Hot coffee leaves a collecting ring through a spigot and runs down a short open-topped duct to the cup. This part closes the duct's top.

Requirements:
- The duct is polypropylene with a 1.5 mm wall. Its flat rim is 17 mm wide and 33.1 mm long, half-round at the front, with 5 mm corners at the rear.
- The spigot comes down on the centre line, 6.6 mm from the rear edge. It is 10.06 to 10.1 mm across and ends level with the rim.
- The joint to the duct is permanent and tight; the joint to the spigot is made by hand at assembly and must not drip.
- Coffee at up to 95 °C, no pressure, food contact.
- 200,000 a year.

A permanent, tight joint to a polypropylene rim points to the same material and an ultrasonic weld, with no glue near the coffee. The cover is a flat plate 1.5 mm thick with the duct's outline. Under it runs a 90° ridge 0.4 mm high, along the middle of the duct's wall; it melts first and starts the weld. Polypropylene is semi-crystalline and sets fast, so a ridge alone doesn't surely give a tight seam; the first welded pieces must be tested for leaks.

The plate has to lie true before welding, so a lip 1 mm wide and 1.4 mm deep drops inside the duct with 0.15 mm of play. While the plate stands on the 0.4 mm ridge, the lip enters the duct by 1 mm; one 0.5 mm deep would reach in by only 0.1 mm. The lip is cut away round the spigot's hole. The cut is 12 mm across, so that the lip reaches into the rear corners; a 16 mm cut would take away its whole rear end, and the plate could slide back. As the lip is held at both ends, it needs its play: over its length of 30 mm, cover and duct can each vary by about 0.1 mm either way, which would use up the 0.1 mm in all that a play of 0.05 mm gives. The ridge has 0.35 mm of wall to spare on each side, so it still stands on the wall. The duct is at least 2.4 mm deep inside, so the lip clears its floor.

That hole is 9.9 mm, with a 0.3 mm chamfer on top to lead the spigot in, so the spigot is squeezed by 0.16 to 0.2 mm when it is pushed in. A 10 mm hole would squeeze it by only 0.06 to 0.1 mm. This is too little: even from good moulds, each of the two diameters varies by about 0.05 mm either way, so the fit could end up 0.04 mm loose and drip. With 9.9 mm, at least 0.06 mm of squeeze remains, which should be enough for a joint without pressure, with no separate seal. But polypropylene relaxes under strain at 95 °C, so this joint too must be tested for leaks, after many hot brews. The piece has no undercut and comes from a plain two-part mould.

The model, in CadQuery:

```python
"""Outlet cover, drawn where it sits in the machine: the duct's rim is at z = 204.5, the rear edge at y = -33.4, and the front points to -y.
Welded on the duct, in which its lip centres it; the collecting ring's spigot is pushed into its hole from above."""

import cadquery as cq

DIRECTOR_H = 0.4  # the 90 degree ridge that starts an ultrasonic weld, and melts into the other piece
OUTLET_Y = -58
OUTLET_D = 17
TROUGH_TOP = 204.5
COVER_T = 1.5
TROUGH_BACK = -33.4
DRAIN_Y = -40
DRAIN_D = (7.5, 10)
HOLE_D = DRAIN_D[1] - 0.1  # squeezes the spigot
LIP_H = 1.4  # enters the duct by 1 mm while the plate stands on the ridge


def trough_plan(inset=0):
    x, front, back = OUTLET_D / 2 - inset, OUTLET_Y - OUTLET_D / 2 + inset, TROUGH_BACK - inset
    r_front, r_back = x - 0.01, 5 - inset
    return (
        cq.Workplane("XY", origin=(0, 0, TROUGH_TOP))
        .moveTo(x, front + r_front)
        .lineTo(x, back - r_back)
        .tangentArcPoint((-r_back, r_back))
        .lineTo(-x + r_back, back)
        .tangentArcPoint((-r_back, -r_back))
        .lineTo(-x, front + r_front)
        .tangentArcPoint((r_front, -r_front))
        .lineTo(x - r_front, front)
        .tangentArcPoint((r_front, r_front))
        .close()
    )


drain = cq.Workplane("XY", origin=(0, DRAIN_Y, TROUGH_TOP))
lip = trough_plan(1.65).extrude(-LIP_H).cut(trough_plan(2.65).extrude(-LIP_H))
lip = lip.cut(drain.circle(DRAIN_D[1] / 2 + 1).extrude(-LIP_H))  # leaves the rear corners
plate = trough_plan().extrude(COVER_T)
plate = plate.faces(">Z").workplane(origin=(0, DRAIN_Y, 0)).cskHole(HOLE_D, HOLE_D + 0.6, 90)  # the chamfer leads the spigot in

seam = trough_plan(0.75)  # the energy director runs round the middle of the duct's wall
director = (
    cq.Workplane("XZ", origin=(OUTLET_D / 2 - 0.75, OUTLET_Y - 0.01, TROUGH_TOP))
    .polyline([(-DIRECTOR_H, 0), (0, -DIRECTOR_H), (DIRECTOR_H, 0)])
    .close()
    .sweep(seam)
)

result = plate.union(lip).union(director)
```
